- Locks the screwed-in brass tip of a water nozzle.
- Why it's needed: a spray screw stands out sideways from the tip, 31 mm ahead of the nozzle's front face. It must point to one side, wherever the thread happens to tighten.
- Datum: the nozzle's front face, flat and 48 mm across.
- The tip's G1/2 male thread runs from 12 mm inside the face to 10 mm ahead of it. The tip's body, 20 mm thick, starts at 13 mm. Before assembly the thread's inner end is free.
- The nozzle's own thread carries the water's thrust.
- Set and loosened by wet fingers, without a tool.
- One per robot, 100 a year.

A lock nut lets the tip stop at any angle and then be fixed. It can't pass the 20 mm body, because a G1/2 thread is only about 18.6 mm inside, so it goes on from the thread's inner end before the tip is screwed in.

I make it 9 mm long. That uses nearly all the thread ahead of the face, leaves 1 mm showing, and gives about five turns of engagement. The outside is 30 mm: 4.5 mm of wall over the thread, a rim that fingers can grip, and full support on the 48 mm face. The front edge is bevelled by 3 mm; the rear edge only by 0.5 mm, to keep its bearing face.

It is turned and tapped from 6061 bar and left smooth and uncoated, so its grip in wet fingers is to be tested. Bare aluminium thread on wet brass can corrode, so it needs sealant or grease.

CAD program (FreeCAD, mm):

```python
"""Tip nut."""

import FreeCAD as App
import Part
from FreeCAD import Vector

G12 = 20.95
TIP_NUT = (30, 9)


def half_section(*points):
    """The face that is revolved about z, from (r, z) corners."""
    outline = [Vector(r, 0, z) for r, z in points]
    return Part.Face(Part.makePolygon(outline + outline[:1]))


nut = half_section(
    (G12 / 2, 0),
    (TIP_NUT[0] / 2 - 0.5, 0),
    (TIP_NUT[0] / 2, 0.5),
    (TIP_NUT[0] / 2, TIP_NUT[1] - 3),
    (TIP_NUT[0] / 2 - 3, TIP_NUT[1]),
    (G12 / 2, TIP_NUT[1]),
).revolve(Vector(0, 0, 0), Vector(0, 0, 1), 360)

result = nut
Part.show(result)
```
